A carriage with a probe drive at each end has sheet covers. This part closes one end. Heights are from the covers' lower edge, depths from the outer face of the drive's side plate.

- Side plate: M6 threads on the middle line at heights 68 and 358 mm, and 88 mm to one side at 183 mm.
- Neighbouring panels: 300 mm wide outside, roof at 454 mm, ending 73 mm behind the plate's face. Rain must not enter at the joint.
- Probe: 32 mm across, upright, 37 mm behind the face, passing through the roof. A 54 mm collar on it comes down to 431 mm at full depth.
- The cap must come off with the probe in place.
- A fixed rail passes above, its underside at 488 mm.
- At one end of the carriage a light sensor under the rail looks at the cap's face to end the travel. It looks at 460 mm height, 65 mm from the middle line, on the side of the third thread.
- Outdoors; 240 a year.

To come off past a standing probe, the cap must slide straight outward. Its roof therefore has a 60 mm hole round the probe, and from there a 36 mm slot open to the rear. The hole also lets the 54 mm collar through with 3 mm to spare all round.

It is laser cut and bent from 1.5 mm DC01 and painted. The cap is 473 mm high, which leaves 15 mm under the rail. Its face is flat up to 470 mm, so the light sensor sees it. Its sides stand 0.3 mm outside the panels and reach 79 mm back, so they overlap them by 6 mm. The roof lies above the panels' roof, and a lip at its rear turns down to 2 mm above it. Rain that runs off the lip then lands on the panels.

The lip alone would not keep the joint dry. The panels' roof is flat, so water standing on it would creep through the 2 mm gap and over their edge, 4.5 mm further on. A 10 x 3 mm EPDM sponge tape is therefore glued on the panels' roof along that edge, over its whole width, and cut where the panels meet, so that each still comes off alone. The lip presses 1 mm into it, and at the slot, where there is no lip, the tape dams the water. The cap is held 2 mm up while it slides on or off, so that the lip passes 1 mm above the tape and doesn't tear it. Roof and lip also end 2 mm short of each side, and rain would drip in there; a bead of polyurethane sealant closes both slits after painting.

Three 6.6 mm holes in the face take the M6 screws. The hole and the slot stay open to some rain; that is the price of quick removal.

The part in build123d (millimetres):

```python
"""End cap. Stands proud of the panels over each lift unit. Its roof is slotted, so that it comes off with the probe in place.

In the part, y is up from the covers' lower edge and z points outward from the side plate's face.
The constants give heights from the ground, and PROBE_X, OUTER_FACE and CAP_FROM from the carriage's middle."""

from build123d import *

X, Y, Z = Vector(1, 0, 0), Vector(0, 1, 0), Vector(0, 0, 1)
SHEET = 1.5
THICK = 12
CLEAR = {4: 4.5, 5: 5.5, 6: 6.6, 8: 9, 10: 11, 12: 13.5, 16: 17.5}  # clearance holes
COVER_Y = 150
COVER_FOOT = 3722
COVER_TOP = 4176
CAP_FROM = 170
CAP_TOP = 4195
PROBE_X = 212
PROBE_D = 32
OUTER_FACE = 237
CAP_SCREWS = ((0, 3790), (0, 4080), (88, 3905))
COLLAR_D = 54
UP = (Align.CENTER, Align.CENTER, Align.MIN)
DOWN = (Align.CENTER, Align.CENTER, Align.MAX)


def at(origin, z=Z, x=None):
    """A place by its origin and the ways in which its z and x point."""
    return Plane(origin, x_dir=x or (Y if abs(Vector(z).X) > 0.99 else X), z_dir=z).location


def bore(points, way, diameter, depth):
    """Holes into the part that is open, from these points along way."""
    with Locations(*[at(p, way) for p in points]):
        Cylinder(diameter / 2, depth, align=UP, mode=Mode.SUBTRACT)


def folded(thickness, *corners, radius=None):
    """The section of a bent strip through the corners of its middle line, with square bends."""
    line, sides = [Vector(c) for c in corners], []
    ways = [(b - a).normalized() for a, b in zip(line, line[1:])]
    lefts = [Vector(-w.Y, w.X) for w in ways]
    shifts = [lefts[0], *(a + b for a, b in zip(lefts, lefts[1:])), lefts[-1]]
    for side in (1, -1):
        sides.append([p + s * side * thickness / 2 for p, s in zip(line, shifts)])
    with BuildSketch() as section:
        Polygon(*[(p.X, p.Y) for p in sides[1] + sides[0][::-1]], align=None)
        for k in range(1, len(line) - 1):
            inner, outer = sides if ways[k - 1].cross(ways[k]).Z > 0 else sides[::-1]
            for corner, r in ((inner[k], radius or thickness), (outer[k], (radius or thickness) + thickness)):
                fillet(section.vertices().sort_by_distance(corner)[0], r)
    return section.sketch


deep, high, wide = OUTER_FACE + THICK - CAP_FROM, CAP_TOP - COVER_FOOT, COVER_Y + 0.3
mid, short = SHEET / 2, high - 2 * SHEET - 0.5
with BuildPart() as cap:
    with BuildSketch(Plane.XZ):
        add(folded(SHEET, (-wide - mid, -deep), (-wide - mid, mid), (wide + mid, mid), (wide + mid, -deep)))
    extrude(amount=-short)
    with BuildSketch(Plane.YZ):
        add(folded(SHEET, (short - 10, mid), (high - mid, mid), (high - mid, mid - deep), (COVER_TOP - COVER_FOOT + 2, mid - deep)))  # the lip presses 1 mm into a 3 mm sponge tape on the panels
    extrude(amount=wide - SHEET - 0.5, both=True)  # sealant closes the slits at the sides
    bore([(y, z - COVER_FOOT, 0) for y, z in CAP_SCREWS], Z, CLEAR[6], SHEET)
    bore([(0, high, PROBE_X - OUTER_FACE - THICK)], -Y, COLLAR_D + 6, SHEET)
    with Locations((0, high, PROBE_X - OUTER_FACE - THICK)):
        Box(PROBE_D + 4, high, deep, align=DOWN, mode=Mode.SUBTRACT)

result = cap.part
```
